- One of two supports on the tilt axis of a small camera head; the motor's shaft is the other.
- Distances run outward along the axis from the shoulder of a fixed arm, 8 mm across.
- Pivot on that arm: PC-ABS, 6 mm long, 5.91 mm across at the shoulder and 5.75 at the tip.
- Head: two ABS half shells close round the bush from front and back. Their seats start at 2.1 mm and form a square opening of 8.5 mm, with walls 1 mm thick.
- The bush must turn with the head and must not wander along the axis.
- Motion 58° at up to 20°/s; up to 34 N across the axis when someone forces the head against a stop.
- Dry, indoors, no maintenance; 100,000 a year.

Acetal runs dry on the PC-ABS pivot, and moulding gives the square outside and the round bore in one shot.

The body is 8.4 mm square, so it cannot turn in its 8.5 mm seat and all motion stays in the bore. A flange of 11 × 10 mm and 1.8 mm thick lies between the arm's shoulder and the seats. It has 0.2 mm to one and 0.1 mm to the other, which fixes the bush endwise without another part.

The bore tapers from 6.16 mm at the flange to 6.0 mm at the far end. It follows the pivot's own draft, so the play is 0.25 mm all along and the load does not sit on one edge. Pressure is low: 34 N / (6 × 5.8 mm) = 1 MPa.

A 0.3 mm lead-in helps the bush onto the pivot by hand.

The part in CadQuery (millimetres):

```python
"""Pivot bush. z runs outward along the axis, from the flange's face, which lies 0.2 mm out from the arm's shoulder."""

import cadquery as cq

WALL = 1.8
PLATE = 1.6
LEAD_IN = 0.3
PIVOT_D = 6
TRUNNION_D = 8.4
TRUNNION_L = 6
FLANGE_W = 11
SADDLE_DRAFT = 0.5


def section(*points):
    """Half a section of a round body, as (radius, z)."""
    return cq.Workplane("XZ").polyline(points).close()


def trunnion():
    """A square body for the shells' seats, whose walls keep it from turning, and a flange that bears on their ends."""
    flange = (
        cq.Workplane("XY")
        .placeSketch(cq.Sketch().rect(FLANGE_W, TRUNNION_D + PLATE).vertices().fillet(1))
        .extrude(WALL)
    )
    saddle = (
        cq.Workplane("XY", origin=(0, 0, WALL))
        .placeSketch(cq.Sketch().rect(TRUNNION_D, TRUNNION_D).vertices().fillet(1))
        .extrude(TRUNNION_L - WALL, taper=SADDLE_DRAFT)
    )
    return flange.union(saddle).faces(">Z").edges().chamfer(LEAD_IN / 2)


bore = section(
    (0, 0),
    (PIVOT_D / 2 + 0.08 + LEAD_IN, 0),
    (PIVOT_D / 2 + 0.08, LEAD_IN),
    (PIVOT_D / 2, TRUNNION_L),
    (0, TRUNNION_L),
).revolve(360, (0, 0, 0), (0, 1, 0))

result = trunnion().cut(bore)
```
